- Turning floor of a robot's neck, under the head's tilt bearings; 5 a year.
- Datum: pan axis at the top face, x across, y rearward.
- Below: a spindle flange 44 mm across, with a 24 mm pilot 2 mm high and four M3 threads on a 35 mm circle, at 45 degrees.
- Above: two bearing pedestals, held by M4 screws at (±34, ±17) that reach 4.5 mm below the top face, and lined up by 4 mm pins at (±34, ±10.5).
- A servo bracket takes M3 screws at (5, -30) and (-11, -30).
- A neck cover with a 120.6 mm bore slips over the rim; three M3 screws on a 112 mm circle, the first at the rear.
- A fixed stop pin with a 7 mm buffer rises 27.5 mm behind the axis. Travel is ±60 degrees, and must end just beyond.
- Load: 50 N, 272 mm above the top face, from any side.

Thread length sets the thickness: the M4 screws reach 4.5 mm down, so I take 4.76 mm plate in 6061, which taps cleanly. The disc is 120 mm across, to fit the cover.

Bending asks for less. A sideways push lifts one pedestal with 50 x 272 / 68 = 200 N, about 22 mm outside the flange's screws. On some 30 mm of plate that is 4,400 / (30 x 4.76² / 6) = 39 MPa.

The stop pin runs in an arc slot 8 mm wide, which gives the buffer 0.5 mm on each side. The buffer meets the slot's ends at about 63 degrees each way, so the controller stops the head first.

The laser cuts the outline, the slot and the 24.3 mm centre hole. The small holes are then drilled, tapped or reamed in a jig. The four pin holes are reamed to 3.97 mm for a press fit, because the pins aim the tilt axis.

The model, in build123d:

```python
"""Pan platform, about the pan axis. z = 0 on its underside; the top face, the brief's datum, lies at z = SLAB."""

import math
from build123d import *

PAN_LIMIT = 60
OVERRUN = 2  # at least this far from a controller's limit to the buffer
SLAB = 4.76
CLEAR = {2: 2.4, 2.5: 2.9, 3: 3.4, 4: 4.5}
FLANGE_PCD = 35
PILOT_D = 24
PLATFORM_R = 60
COVER_SCREW_R = 56
PIN_D = 4
PIN_BORE = 3.97
PAN_PIN_R = 27.5
BUFFER_D = 7
PEDESTAL_X = 30
PEDESTAL_T = 8
PEDESTAL_PITCH = 34
ARCH_W = 25.1
GUIDE_PLAY = 0.1
PEDESTAL_SPOTS, GUIDE_SPOTS = ([(a * (PEDESTAL_X + PEDESTAL_T / 2), b * pitch / 2) for a in (1, -1) for b in (1, -1)] for pitch in (PEDESTAL_PITCH, ARCH_W - PIN_D - GUIDE_PLAY))
CHEEK_Y = (-37, -23)
CHEEK_SPOTS = [(x, sum(CHEEK_Y) / 2) for x in (5, -11)]
CUT = Mode.SUBTRACT


def circle_of(count, diameter, first=0):
    return [(diameter / 2 * math.cos(a := math.radians(first + 360 * k / count)), diameter / 2 * math.sin(a)) for k in range(count)]


FLANGE_SPOTS = circle_of(4, FLANGE_PCD, 45)
NECK_COVER_SPOTS = circle_of(3, 2 * COVER_SCREW_R, 90)


def holes(spots, d):
    """In the open sketch."""
    with Locations(*spots):
        Circle(d / 2, mode=CUT)


swing = PAN_LIMIT + OVERRUN
with BuildPart() as platform:
    with BuildSketch():
        Circle(PLATFORM_R)
        with BuildLine(mode=Mode.PRIVATE) as track:  # the stop pin runs here
            CenterArc((0, 0), PAN_PIN_R, 90 - swing, 2 * swing)
        SlotArc(track.wire(), BUFFER_D + 1, mode=CUT)
        holes([(0, 0)], PILOT_D + 0.3)
        holes(FLANGE_SPOTS, CLEAR[3])
        holes(CHEEK_SPOTS + NECK_COVER_SPOTS, 3)  # tapped M3
        holes(PEDESTAL_SPOTS, 4)  # tapped M4
        holes(GUIDE_SPOTS, PIN_BORE)  # reamed
    extrude(amount=SLAB)

result = platform.part
```
